The connector plate at the back of our robot has a spare opening for options. Most machines leave without any, so it needs closing against dust and splashes.

From the centre of the opening: the hole is 30 wide and 26 high, and two M4 threads sit 22 mm to the left and right. A 2 mm rubber gasket lies between and should be squeezed to about 1.6. Below, a hexagon fitting begins 22.5 mm from centre. To the sides, a connector housing begins at 39 mm and a screw head at 42.7. It carries no load beyond the gasket's push. 300 a year, and it should look right beside the black battery cover.

With only gasket pressure to bear, a flat piece of 2 mm DC01 sheet is enough. It is laser-cut, tumbled to take the edges off, and powder coated black.

The outline is 56 x 41 with 3 mm corners. That covers the opening by 13 mm at the sides and 7.5 mm above and below, and leaves 2 mm to the fitting underneath. Two 4.5 mm holes on a 44 mm pitch take the M4 screws. Their centres are 6 mm from the ends, so the 7 mm heads sit fully on the sheet. The screws lie on the middle line, and the panel reaches only 20.5 mm from it, which keeps the squeeze fairly even without a third screw.

The part in FreeCAD (millimetres):

```python
"""Blanking panel."""

import FreeCAD as App
import Part
from FreeCAD import Vector

CLEAR = {3: 3.4, 4: 4.5, 5: 5.5, 6: 6.6, 8: 9, 10: 11, 12: 13.5, 16: 17.5}
PANEL_T = 2
BLANK_SIZE = (56, 41)
BLANK_HOLES = 44

BLANK_SCREWS = [(side * BLANK_HOLES / 2, 0, CLEAR[4]) for side in (-1, 1)]
width, height = BLANK_SIZE
t = PANEL_T
r = 3
holes = BLANK_SCREWS

part = Part.makeBox(width, height, t, Vector(-width / 2, -height / 2, 0))
upright = [e for e in part.Edges if e.BoundBox.ZLength > t / 2]
part = part.makeFillet(r, upright)

for x, y, d in holes:
    part = part.cut(Part.makeCylinder(d / 2, t + 2, Vector(x, y, -1)))

result = part
Part.show(result)
```
